A nylon push rod opens a toy dinosaur's mouth by lifting this sprung flap, which must give way when a child forces the mouth shut. The flap lies on the palate and turns about an axis 1.5 mm above it, in slots 3.15 mm wide and open at the top, in two cheeks 13.5 mm apart.

Behind that axis, the palate's post (4.3 to 4.6 mm thick) rises at 17 mm, with a spring of 8.4 mm outside that presses down with 23 N. The palate ends at 21 mm. The rod, 9 mm wide with a rounded end, touches between 29 and 37 mm. There it needs a flat face that drops 24° toward the front and passes 2.8 mm below the axis at 34 mm. The flap lifts by up to 14.5°, with 17 N on the rod. It works dry and indoors, and we need 60,000 a year.

The rod slides along the flap at every bite, and the rod is nylon, so acetal suits: it runs dry against nylon and is stiff enough for the job. It is injection moulded, parted at half its thickness.

The flap is 13 mm wide and 3 thick. It lies flat on the palate, then steps down behind the palate's edge to the sloping face. That face is about 15 mm long, so the rod's end stays on it over the whole stroke.

Two round pegs, 2.9 mm thick, drop into the open slots. They need no cap: the spring presses between pegs and rod, so it always holds the pegs down. Ahead of the pegs the underside slopes up by 14.5°, or it would strike the palate as the flap lifts.

The post passes through a slot of 6.2 x 5.2 mm, which reaches 1 mm further behind the post's middle than ahead of it. The full tilt needs that room: at 14.5° the upper rear edge of a slot 0.4 mm shorter there would come 0.06 mm into the post, and 0.19 mm when the rod pushes the pegs forward in their slots. This one clears the post by 0.33 mm, and by 0.2 mm with the pegs forward. The slot is the weakest section. With the rod at 37 mm it sees 17 N x 20 mm / (7.8 x 3² / 6) = 29 MPa, which acetal takes.

The part in build123d (millimetres):

```python
"""Heel. Its spring holds it on the palate while the rod lifts the head. A head that is forced shut only lifts it, with 17 N on the rod.
x runs forward and z up from the palate's origin: the flap's axis lies at x = 17.5, z = 10, and the palate's top at z = 8.5."""

import math
from build123d import *

DRAFT = 0.7  # degrees, on posts and ribs
POST_D = 4.3
PLATE_T = 1.5
PALATE_AT = (63, 153)
PALATE_TILT = 19
PALATE_ROOF = 7
PALATE_PLAN = (-4, 25.2), (30, 25.7), (44, 19.2), (48.7, 7)  # half outline
PALATE_TOP = PALATE_ROOF + PLATE_T
HEEL_W, HEEL_T, HEEL_REACH, HEEL_PIVOT, HEEL_LIFT = 13, 3, (4.3, 19), 17.5, 14.5  # flap on which the push rod lifts the head
HEEL_POST = 0.5
NECK_AT, NECK_TILT = (30, 115), 24
HINGE = (-9, 25)
MOUTH = 38
PAD_HIGH = 14


def sin(a):
    return math.sin(math.radians(a))


def cos(a):
    return math.cos(math.radians(a))


def tan(a):
    return math.tan(math.radians(a))


def polar(r, a, about=(0, 0)):
    return about[0] + r * cos(a), about[1] + r * sin(a)


def post(at, tip, root, d, draft=DRAFT):
    """A round post, or the hole that one leaves: d across at z = tip, and wider by its draft at z = root."""
    wide = d + 2 * abs(root - tip) * tan(draft)
    plane = Plane((*at, tip), z_dir=(0, 0, root - tip), x_dir=(cos(37), sin(37), 0))
    return Solid.make_cone(d / 2, wide / 2, abs(root - tip), plane) if draft else Solid.make_cylinder(d / 2, abs(root - tip), plane)


def across(solid):
    """Stands a side view (x, z, toward the right) upright."""
    return solid.moved(Plane.XZ.location)


def in_neck(t, n):
    """Side view of a point given along the jaw and up the neck."""
    return polar(n, 90 - NECK_TILT, polar(t, -NECK_TILT, NECK_AT))


def tilted(at, angle):
    """A frame in the robot's middle plane whose x rises by angle."""
    return Plane((at[0], 0, at[1]), x_dir=(cos(angle), 0, sin(angle)), z_dir=(-sin(angle), 0, cos(angle))).location


SIDE = Plane.XZ.location  # half shells: x forward, y up, z toward the right
PALATE = tilted(PALATE_AT, PALATE_TILT)
HINGE_AT = in_neck(*HINGE)


def heel_line():
    """Underside of the heel, from its tip to its pivot. The push rod bears on the first stretch, which lies square to it at half stroke."""
    hinge = (PALATE.inverse() * SIDE * Pos(*HINGE_AT)).position
    slope = MOUTH / 2 - NECK_TILT - PALATE_TILT
    foot = polar(PAD_HIGH, slope + 90, (hinge.X, hinge.Z))
    return [*[polar(u, slope, foot) for u in HEEL_REACH], (PALATE_PLAN[0][0] - 1, PALATE_TOP), (HEEL_PIVOT + 0.2, PALATE_TOP)]


HEEL_AXIS = (HEEL_PIVOT, PALATE_TOP + HEEL_T / 2)

line = heel_line()
tail, top = polar(4, HEEL_LIFT, line[-1]), PALATE_TOP + HEEL_T
with BuildPart() as heel:
    with BuildSketch(Plane.XZ):
        Polygon(*line, tail, (tail[0], top), *[(x, z + HEEL_T) for x, z in line[-2::-1]], align=None)
    extrude(amount=HEEL_W / 2, both=True)
    add([across(post(HEEL_AXIS, s * (HEEL_W / 2 - 1), s * (HEEL_W / 2 + 2.4), HEEL_T - 0.1, 0)) for s in (1, -1)])
    with BuildSketch():
        with Locations((HEEL_POST - 0.5, 0)):  # longer behind the post, which its upper rear edge nears as the heel lifts
            SlotCenterToCenter(1, POST_D + 0.9)
    extrude(amount=top, mode=Mode.SUBTRACT)

result = heel.part
```
